The operator has to watch the gripper and look for body heat, so the wrist needs a mast for a camera and a heat sensor. Two a year.

Take the wrist's pitch axis as origin, x forward along the hand and y up. The wrist bracket offers a flat top at y = 19 and a flat side 24 from its middle. Each has a pilot hole for a 2.9 mm screw: in the top at x = 28, 18.5 toward that side, and in the side at x = 23, y = 7. The fingertips are at x = 152, y = 6. The hand rolls within 49 of the line y = 6, from x = 65 forward. When it is level, its jaw guide stands up to y = 39 as far forward as x = 105.

The camera's board is 25 square, with a lens barrel 14 in diameter and 14 long and screws at two opposite corners, 10 out each way. The sensor's board is 24 x 16 with a 9.3 round window and screws 9 either side. If the robot leans on the mast, its top sees 12 N fore and aft.

The mast leans forward by 18 degrees, so a camera mounted flat on it looks down toward the fingertips and stays behind the rolling hand. The lens sits 57 up the face and the heat sensor 79 up, on a blade 28 wide and 92 long.

The jaw guide sets the lens's height. The lens's front is at x = 65, y = 70.5, and with the hand level the lowest line of sight over the jaw guide reaches x = 152 at y = 70.5 − 87 × 31.5 / 40 = 2, which is 4 below the fingertips. With the lens only 49 up, the line would pass 7 above them. The camera's board ends 1.5 short of the sensor's. Halfway through a roll, the guide's corner hides the fingertips even so.

The lens hole makes the weak section. Beside it I leave two rails, each 6.5 wide and 5.3 thick. With 12 N at 90 up, the stress there is 12 × 33 / (2 × 6.5 × 5.3² / 6) = 6.5 MPa, well within PETG. Below the camera the blade is 7.5 thick. Behind the sensor it thins to 3.5, where the load has hardly any lever.

A foot stands on the bracket's top and a leg reaches down its side, so the two screws sit at right angles and neither alone resists the tilt. It is printed with the lens side down, which runs the layers along the mast instead of across it.

CAD program (build123d, mm):

```python
"""Stalk."""

from build123d import *

WRIST = 63
STALK_LEAN = 18
PILOT_22 = 1.7
PCB_T = 1.6
FORK_OUT = 24
WRIST_TOP = 19
STALK_ROOT, STALK_L, STALK_W, STALK_T, STALK_RIB, STALK_LENS, STALK_SENSOR = 39, 92, 28, 3.5, 7.5, 57, 79
STALK_SEAT = 5.3
UP = (0, 0, 1)
DOWN = (0, 0, -1)
REAR = (1, 0, 0)
BOTH = (-1, 1)


def seat(x, y, z, way=UP):
    """A place whose z axis points the given way: where a screw's head bears."""
    return Plane((x, y, z), z_dir=way).location


CENTRE = [Location()]
STALK_FACE = Pos(STALK_ROOT, WRIST_TOP, 0) * Rot(0, 0, -STALK_LEAN) * Plane((0, 0, 0), x_dir=DOWN, z_dir=REAR).location
STALK_CAMERA = STALK_FACE * Pos(0, STALK_LENS, -STALK_SEAT)
HEAT_SENSOR = STALK_FACE * Pos(0, STALK_SENSOR, -STALK_SEAT)
CAMERA_SCREWS = [seat(10 * s, 10 * s, -PCB_T, DOWN) for s in BOTH]
SENSOR_SCREWS = [seat(9 * s, 0, -PCB_T, DOWN) for s in BOTH]
STALK_SCREWS = [seat(23, 7, FORK_OUT + 3), seat(28, WRIST_TOP + 3, 18.5, (0, 1, 0))]
CUT = Mode.SUBTRACT


def block(x0, x1, y0, y1, z0, z1, mode=Mode.ADD, at=CENTRE):
    with Locations(*[a * Pos((x0 + x1) / 2, (y0 + y1) / 2, (z0 + z1) / 2) for a in at]):
        Box(abs(x1 - x0), abs(y1 - y0), abs(z1 - z0), mode=mode)


def boss(at, d, z0, z1, mode=Mode.ADD):
    """A cylinder from z0 to z1 on the axis of each place."""
    with Locations(*[a * Pos(0, 0, (z0 + z1) / 2) for a in at]):
        Cylinder(d / 2, abs(z1 - z0), mode=mode)


def hole(at, d, z0, z1):
    boss(at, d, z0, z1, CUT)


def pad(sketch, z0, z1, mode=Mode.ADD, plane=Plane.XY):
    """Extrudes a sketch between two heights above a plane."""
    extrude(plane.offset(z0) * sketch, amount=z1 - z0, dir=plane.z_dir, mode=mode)


def outline(*corners, radius=0):
    with BuildSketch() as s:
        Polygon(*corners, align=None)
        if radius:
            fillet(s.vertices(), radius)
    return s.sketch


def rounded(x0, x1, y0, y1, radius):
    return outline((x0, y0), (x1, y0), (x1, y1), (x0, y1), radius=radius)


def stadium(a, b, width):
    with BuildSketch() as s:
        SlotCenterPoint(((a[0] + b[0]) / 2, (a[1] + b[1]) / 2), b, width)
    return s.sketch


leg_at, leg_out = STALK_SCREWS[0].position, FORK_OUT + 3
with BuildPart() as p:
    pad(rounded(-STALK_W / 2, STALK_W / 2, -10, STALK_L, 8), -STALK_RIB, 0, plane=Plane(STALK_FACE))
    block(-STALK_W, STALK_W, STALK_LENS - 14, STALK_LENS + 14, -10, -STALK_T, CUT, [STALK_FACE])
    block(-STALK_W, STALK_W, STALK_SENSOR - 9, STALK_L, -10, -STALK_T, CUT, [STALK_FACE])
    block(0, WRIST, -10, WRIST_TOP, -STALK_W, STALK_W, CUT)
    pad(outline((22, WRIST_TOP), (STALK_ROOT - 1, WRIST_TOP), (STALK_ROOT + 3, WRIST_TOP + 16), (32, WRIST_TOP + 16), (22, WRIST_TOP + 3)), -STALK_W / 2, FORK_OUT)
    pad(stadium((leg_at.X, leg_at.Y), (33, WRIST_TOP + 6), 10), FORK_OUT, leg_out)
    posts = [STALK_CAMERA * s for s in CAMERA_SCREWS] + [HEAT_SENSOR * s for s in SENSOR_SCREWS]
    boss(posts[2:], 5, -PCB_T - 2, -PCB_T)
    for x in BOTH:
        block(7.5 * x, STALK_W / 2 * x, STALK_LENS - 14, STALK_LENS + 14, -STALK_SEAT, 0, at=[STALK_FACE])  # rails beside the lens hole
    hole(posts, PILOT_22, -8, 0)
    hole([STALK_CAMERA], 14.6, 0, 8)
    hole([HEAT_SENSOR], 9.8, 0, 8)
    hole(STALK_SCREWS, 3.2, -3, 0)
    hole(STALK_SCREWS[1:], 6.4, 0, 16)

result = p.part
```
